The worm of a knuckle drive needs a front bearing that also takes its thrust. 100 a year.

Distances run along the shaft from the worm's middle.
- Housing: the bore narrows from 5.8 to 4.0 mm at 4.5 mm, and the 4.0 mm bore leaves the nose at 6.7 mm. The only way in is from behind, through the 5.8 mm bore.
- Worm: its end face lies at 2.5 mm and is 3.8 mm across, round a 2.5 mm bore. It needs 0.01 mm of play here.
- Shaft: the tip is 1.97 mm in diameter and ends at 6.6 mm.
- Thrust up to 280 N toward the nose, near standstill; up to 810 rpm when unloaded.
- Grease, indoor air.

Thrust toward the nose would push a plain bush out of its seat. Because the part enters from behind anyway, I give it a flange that lands on the housing's shoulder: 280 N on the ring between 4 and 5.6 mm is about 23 MPa. The flange passes the 5.8 mm bore with 0.2 mm to spare.

Ahead of it a 4.02 mm pilot is pressed 2.2 mm deep, flush with the nose, and has a small chamfer to start it. Behind it a 4 mm neck reaches back to 2.51 mm from the worm's middle, which sets the play. The neck is a little wider than the worm's end face, so that face bears fully.

The 2.0 mm bore leaves the shaft 0.03 mm as made, but the 0.02 mm press closes it by up to as much, which can leave only 0.01 mm. So it is reamed to 2.0 mm again once the part is in the housing, before the worm goes in. Phosphor bronze serves as journal and thrust face at once, and every surface is round about one axis, so the part is turned and reamed.

The model, in build123d:

```python
"""Long plug. z = 0 lies 5.9 mm ahead of the worm's middle, and z points back toward the worm."""

from types import SimpleNamespace
from build123d import *

WORM_LENGTH = 5
SHAFT_TIP = 2
GUIDE_NECK = 4
GUIDE_CHAMFER = 0.15
WORM_PLAY = 0.01
PLUG_FLANGE = 5.6
PLUG_PILOT = 4
KNUCKLE_PIN = SimpleNamespace(name="Knuckle pin", d=4, flat=1.6, key=4.85, pilot=3, bushes=("Large bush", "Pivot bush"))
PRESS = 0.02
FLANGE_W = 0.6
WALL = 0.8
LARGE = SimpleNamespace(teeth=30, centres=8.3, face=5.9, motor=10, land=2, hub=6, magnet=10, pin=KNUCKLE_PIN, wheel="Knuckle wheel", guide="Long guide", plug="Long plug", ring="Knuckle magnet")


def discs(d, *centres):
    with BuildSketch() as sketch:
        with Locations(*centres or [(0, 0)]):
            Circle(d / 2)
    return sketch.sketch


def pad(sketch, plane, start, end, mode=Mode.ADD):
    """Extrudes a sketch between two offsets of a plane."""
    return extrude(plane.offset(start) * sketch, amount=end - start, dir=plane.z_dir, mode=mode)


def guide_length(size):
    return size.face - WORM_LENGTH / 2 - WORM_PLAY


size = LARGE

with BuildPart() as plug:
    pad(discs(PLUG_PILOT + PRESS), Plane.XY, -WALL, size.land)
    chamfer(plug.edges().sort_by(Axis.Z)[0], GUIDE_CHAMFER)
    pad(discs(PLUG_FLANGE), Plane.XY, size.land - FLANGE_W, size.land)
    pad(discs(GUIDE_NECK), Plane.XY, size.land, guide_length(size))
    Hole(SHAFT_TIP / 2)

result = plug.part
```
